- This cloth covers the little finger's knuckle in a powered rehabilitation glove and closes the outer edge of the hand there.
- Datum: start of the finger's actuator; y along the finger, x across it and positive toward the ring finger, outer face at z = 0.
- Behind it: the cuff's edge, a straight line from (12, 50.9) to (−12, 60.4), butted and sewn.
- Beside it, at x = 12: the neighbouring cloth, butted.
- In front, at y = 77.2: the next length of the stall, whose 17 mm tab steps 1 mm down under this part.
- Actuator hoops are glued on top at y = 52, across the cuff's seam, and at y = 72. Between them the finger bends 40° about a line at y = 62, and the cloth must lengthen by 6 mm under about 5 N.
- The stall is 24 mm wide outside.
- Needed: 30,000 a year.

Between the two hoops this cloth is both hinge and spring, so it is 1 mm stretch laminate, cut with its stretch along the finger. A steel-rule die cuts it flat.

The hand ends here, so the blank continues past the finger and is hot-folded 90° down the edge, with a 1.5 mm inside radius. The flank hangs 10 mm below the bend. One folded piece avoids a seam along the outer edge of the hand, which rests on the table.

The rear edge is cut on the slant of the cuff and has no allowance, since that joint is butted. The front edge has a notch 17.2 mm wide and 2.6 mm deep, where the next tab steps down. The two free corners of the flank are rounded to 1 mm.

The part in build123d (millimetres):

```python
"""Little knuckle. The origin lies at x = -9.5, y = 0 of the finger's datum, in line with the start of the bend; x runs toward the hand's outer edge and y toward the wrist, both opposite to the datum's."""

import math
from build123d import *

SHORT, LONG = 12.5, 16  # ribbed length of a section
HOOP_W = 7.5
BASE_L = 16
FIXED_SECTIONS = 2  # these lie on the back of the hand, which keeps them nearly straight; they are taken as rigid
FIRST_FREE = FIXED_SECTIONS + 1
DIGITS = {  # root, splay, pitch, roll, sections, curl of each free section
    "little": ((-36, 47, 0), 14.5, 0, 0, [SHORT] * 6, 40),
    "ring": ((-19, 57, 0), 9, 0, 0, [SHORT] * 4 + [LONG] * 3, 36),
    "middle": ((2, 66, 0), 2, 0, 0, [SHORT] * 4 + [LONG] * 3, 36),
    "index": ((23, 61, 0), -3, 0, 0, [SHORT] * 7, 36),
    "thumb": ((41, 45, -9), -26, -22, 50, [SHORT] * 5, 35),
}
CLOTH = 1
SEAM = 0.02
STALL_W = 24
TAB_W = 17
JOGGLE = 30
STALL_SHIFT = 5  # each length of cloth begins so far past a hoop's middle, so that its lap lies under the hoop
EDGE_R, EDGE_DROP = 2.5, 10  # the cloth turns down the hand's edge
CUFF_TURN = -7
CUFF_TO = 94


def spot(frame, *point):
    return (frame * Pos(*point)).position


CUFF = Rot(0, 0, CUFF_TURN)
DIGIT = {name: Pos(*root) * Rot(0, 0, splay) * Rot(pitch, 0, 0) * Rot(0, roll, 0) for name, (root, splay, pitch, roll, *_) in DIGITS.items()}


def sections(digit):
    return DIGITS[digit][4]


def hoop_y(digit, k):
    """Middle of the hoop that follows section k, counted from 1."""
    return BASE_L + sum(sections(digit)[:k]) + (k - 0.5) * HOOP_W


def stall_y(digit, k):
    """Where the cloth under section k begins."""
    return hoop_y(digit, k - 1) + STALL_SHIFT


def outline(corners):
    """A face through corners (x, y) or (x, y, radius)."""
    points, runs = [Vector(c[0], c[1]) for c in corners], []
    for i, corner in enumerate(corners):
        p, radius = points[i], corner[2] if len(corner) > 2 else 0
        a, b = (points[i - 1] - p).normalized(), (points[(i + 1) % len(points)] - p).normalized()
        half = math.radians(a.get_angle(b)) / 2
        reach = radius / math.tan(half)
        runs.append([p + a * reach, p + (a + b).normalized() * (radius / math.sin(half) - radius), p + b * reach] if radius else [p])
    edges = []
    for run, following in zip(runs, runs[1:] + runs[:1]):
        edges += [Edge.make_three_point_arc(*run)] if len(run) > 1 else []
        edges.append(Edge.make_line(run[-1], following[0]))
    face = Face(Wire(edges))
    return face if face.normal_at().Z > 0 else -face


def allowance(radius, angle):
    return math.radians(abs(angle)) * (radius + CLOTH / 2)


def folded(corners, radius, angle):
    """Cloth under z = 0, rolled down about a line along y that begins at x = 0."""
    flat, width = outline(corners), allowance(radius, angle)
    axis = Axis((0, 0, -CLOTH - radius), (0, 1, 0))
    strip = lambda x0, x1: flat & outline([(x0, -500), (x1, -500), (x1, 500), (x0, 500)])
    sheet = lambda face: Solid.extrude(face.faces()[0], (0, 0, -CLOTH))
    ribs = []
    for f in (0, 0.25, 0.5, 0.75, 1):
        box = strip(f * width - 1e-4, f * width + 1e-4).bounding_box()
        ribs.append(Wire.make_polygon([(0, box.min.Y, 0), (0, box.max.Y, 0), (0, box.max.Y, -CLOTH), (0, box.min.Y, -CLOTH)]).rotate(axis, f * angle))
    return sheet(strip(-500, 0)).fuse(Solid.make_loft(ribs), sheet(strip(width, 500)).translate((-width, 0, 0)).rotate(axis, angle))


SIDE = STALL_W / 2


def joggle(under):
    """The slope and the whole run of a tab's step down under cloth of that thickness."""
    angle, radii = math.radians(JOGGLE), 3 * CLOTH
    slope = (under + SEAM - radii * (1 - math.cos(angle))) / math.sin(angle)
    return slope, radii * math.sin(angle) + slope * math.cos(angle)


def notch(end, width=TAB_W, under=CLOTH):
    """Corners of the room for the next tab's step in a front edge at that y, from +x to -x."""
    half, floor = width / 2 + 0.1, end - joggle(under)[1]
    return [(half, end), (half, floor), (-half, floor), (-half, end)]


def on(digit, u, v, radius=0):
    """A corner on the back of the hand, u across and v along that digit."""
    p = spot(DIGIT[digit], u, v, 0)
    return p.X, p.Y, radius


def level(digit, u, frame, y):
    """How far along the digit its line at u crosses the line y of another frame."""
    a, b = (spot(frame.inverse() * DIGIT[digit], u, v, 0).Y for v in (0, 1))
    return (y - a) / (b - a)


def seen_from(frame, corners):
    return [(*tuple(spot(frame.inverse(), x, y, 0))[:2], radius) for x, y, radius in corners]


KNUCKLE = stall_y("middle", FIRST_FREE + 1) - SEAM


def at_seam(digit, u):
    return on(digit, u, level(digit, u, CUFF, CUFF_TO + SEAM))


def notch_on(digit, end):
    return [on(digit, u, v) for u, v in notch(end)]


LITTLE_ROLL = DIGIT["little"] * Pos(EDGE_R - SIDE, 0, 0) * Rot(0, 0, 180)  # where the cloth turns down the hand's edge
LITTLE_BEND = EDGE_R - CLOTH, 90


def little_knuckle_corners():
    inner = seen_from(LITTLE_ROLL, [*notch_on("little", KNUCKLE)[::-1], on("little", SIDE, KNUCKLE), at_seam("little", SIDE), at_seam("little", -SIDE)])
    hem = allowance(*LITTLE_BEND) + EDGE_DROP
    return [*inner, (hem, inner[-1][1], 1), (hem, inner[0][1], 1)]


with BuildPart() as part:
    add(folded(little_knuckle_corners(), *LITTLE_BEND))

result = part.part
```
